Two of these uprights hang a toy's body and motor from its wheel axle. Heights are from the axle's centre line; the part is centred on it fore and aft.

- Axle: 2.0 mm steel, turning at up to 1,030 rpm. The body's weight hangs on it. It is pushed in endways, and a knurl near its end, 2.15 mm over the crests, must pass through the hole.
- Motor: a can of 20.1 mm diameter, 15.1 mm over two flats that lie up and down, with its axis 19.2 mm below the axle. It is pushed in endways by thumb and must not rattle or turn under 6 N mm.
- Deck: from -9 to -6.5 mm, with a slot of 25.9 x 2.4 mm. The upright enters from below and must carry the deck.
- Key: 2.5 mm thick, lying on the deck. It slides in from the front, and its own slits take the rear half of the upright.
- Load: 16 N down from the deck.
- Room: within 34 mm of the axle, because the body swings over the floor.
- Dry indoor use; 40,000 a year.

The deck's 2.4 mm slot calls for 2.5 mm sheet, so this is laser-cut basswood plywood. One cut makes the axle hole and the motor opening together, which keeps the gear centres true.

- The axle hole is 2.2 mm and centred 0.1 mm low, so the axle bears on its top exactly at the datum. About 3 mm of wood lies above it.
- The motor opening has 0.3 mm of clearance across and below. Two nubs reach 0.1 mm into the can's outline and press it against the top, so the crushed wood takes up the tolerance.
- The 26 mm lug passes through the deck, and 2.5 mm shoulders at each side carry it.
- A slit from the front, 13 mm deep and 2.4 mm high, takes the key. The 13 mm of wood behind it carries the 16 N at about 2 MPa, bending included.
- The bottom is cut flat at 31 mm with 5 mm corners, which keeps it 32.2 mm from the axle.

CAD program (FreeCAD, mm):

```python
"""Hanger. Carries the axle above the deck and the motor below it; the deck lies on its shoulders."""

import math
import FreeCAD as App
import Part
from FreeCAD import Vector

PLY = 2.5  # three-ply basswood, ordered sanded to this thickness
GRIP = 0.1  # slots are this much smaller than what is pushed into them; trial cuts hold their width within 0.05
SLOT = PLY - GRIP
LEAD_IN = 0.5  # at the mouth of the slit
AXLE_D = 2
AXLE_HOLE = 2.2
AXLE_HOLE_Z = (AXLE_D - AXLE_HOLE) / 2  # the body hangs by the tops of its holes
DECK_TOP = -6.5
DECK_UNDER = DECK_TOP - PLY
HANGER_R = 15.5  # round the motor
HANGER_BOTTOM = -31
HANGER_CORNER_R = 5
MOTOR_CLEAR = 0.3  # in the motor's opening, across and beneath; the can lies against its top
NUB_R = 0.6  # two nubs in each opening hold it there, and a thumb pushes it through with about 40 N
NUB_CRUSH = 0.1
NUB_ANGLE = 35  # degrees under the can's middle
LUG_W = 26
LUG_EAVES = 0.5
LUG_TOP = 4.2
LUG_CORNER_R = 1.5
MODULE = 0.5
DRIVE_TEETH = 64
PINION_TEETH = 12
MESH_PLAY = AXLE_HOLE - AXLE_D  # lifted by its body, the toy has its axle on the holes' bottoms and the teeth still free
MOTOR_Z = -(MODULE * (DRIVE_TEETH + PINION_TEETH) / 2 + MESH_PLAY)
MOTOR_D = 20.1
MOTOR_FLATS = 15.1


def corners(solid, *points):
    """The solid's upright edge nearest to each point."""
    uprights = [e for e in solid.Edges if e.BoundBox.ZLength > PLY / 2]
    return [min(uprights, key=lambda e: e.CenterOfMass.distanceToPoint(Vector(*point, PLY / 2))) for point in points]


def slit(depth):
    """Half of a cross-halving: it runs from its mouth at the origin along +x, and has a lead-in."""
    half = [(-LEAD_IN, SLOT / 2 + LEAD_IN), (0, SLOT / 2 + LEAD_IN), (LEAD_IN, SLOT / 2), (depth, SLOT / 2)]
    points = [Vector(x, -y, 0) for x, y in half] + [Vector(x, y, 0) for x, y in reversed(half)]
    return Part.Face(Part.makePolygon(points + points[:1])).extrude(Vector(0, 0, PLY))


def round_motor(radius, top, bottom, *over):
    """A plate with round flanks about the motor's middle, flat beneath and closed above through the given points."""
    heights = (top, (top + bottom) / 2, bottom)
    right = [Vector(math.sqrt(radius**2 - (y - MOTOR_Z) ** 2), y, 0) for y in heights]
    left = [Vector(-p.x, p.y, 0) for p in right]
    closing = Part.makePolygon([left[0], *[Vector(x, y, 0) for x, y in over], right[0]])
    wire = Part.Wire([
        Part.Arc(*right).toShape(),
        Part.LineSegment(right[-1], left[-1]).toShape(),
        Part.Arc(*reversed(left)).toShape(),
        *closing.Edges,
    ])
    return Part.Face(wire).extrude(Vector(0, 0, PLY))


eaves = [(-LUG_W / 2, LUG_EAVES), (0, LUG_TOP), (LUG_W / 2, LUG_EAVES)]

# for the size 130 can
opening_top = MOTOR_Z + MOTOR_FLATS / 2
opening = round_motor((MOTOR_D + MOTOR_CLEAR) / 2, opening_top, opening_top - MOTOR_FLATS - MOTOR_CLEAR)
for angle in (-NUB_ANGLE, 180 + NUB_ANGLE):
    nub = Part.makeCylinder(NUB_R, PLY, Vector(MOTOR_D / 2 - NUB_CRUSH + NUB_R, 0, 0))
    nub.rotate(Vector(0, 0, 0), Vector(0, 0, 1), angle)
    nub.translate(Vector(0, MOTOR_Z, 0))
    opening = opening.cut(nub)

hanger = round_motor(
    HANGER_R,
    MOTOR_Z,
    HANGER_BOTTOM,
    (-HANGER_R, DECK_UNDER),
    (-LUG_W / 2, DECK_UNDER),
    *eaves,
    (LUG_W / 2, DECK_UNDER),
    (HANGER_R, DECK_UNDER),
)
bottom_x = math.sqrt(HANGER_R**2 - (HANGER_BOTTOM - MOTOR_Z) ** 2)
hanger = hanger.makeFillet(
    HANGER_CORNER_R, corners(hanger, (-bottom_x, HANGER_BOTTOM), (bottom_x, HANGER_BOTTOM))
)
hanger = hanger.makeFillet(LUG_CORNER_R, corners(hanger, *eaves))
key_slit = slit(LUG_W / 2).translated(Vector(-LUG_W / 2, DECK_TOP + PLY / 2, 0))  # for the key
hanger = hanger.cut(key_slit)
hanger = hanger.cut(opening)
hanger = hanger.cut(Part.makeCylinder(AXLE_HOLE / 2, PLY, Vector(0, AXLE_HOLE_Z, 0)))

result = hanger
Part.show(result)
```
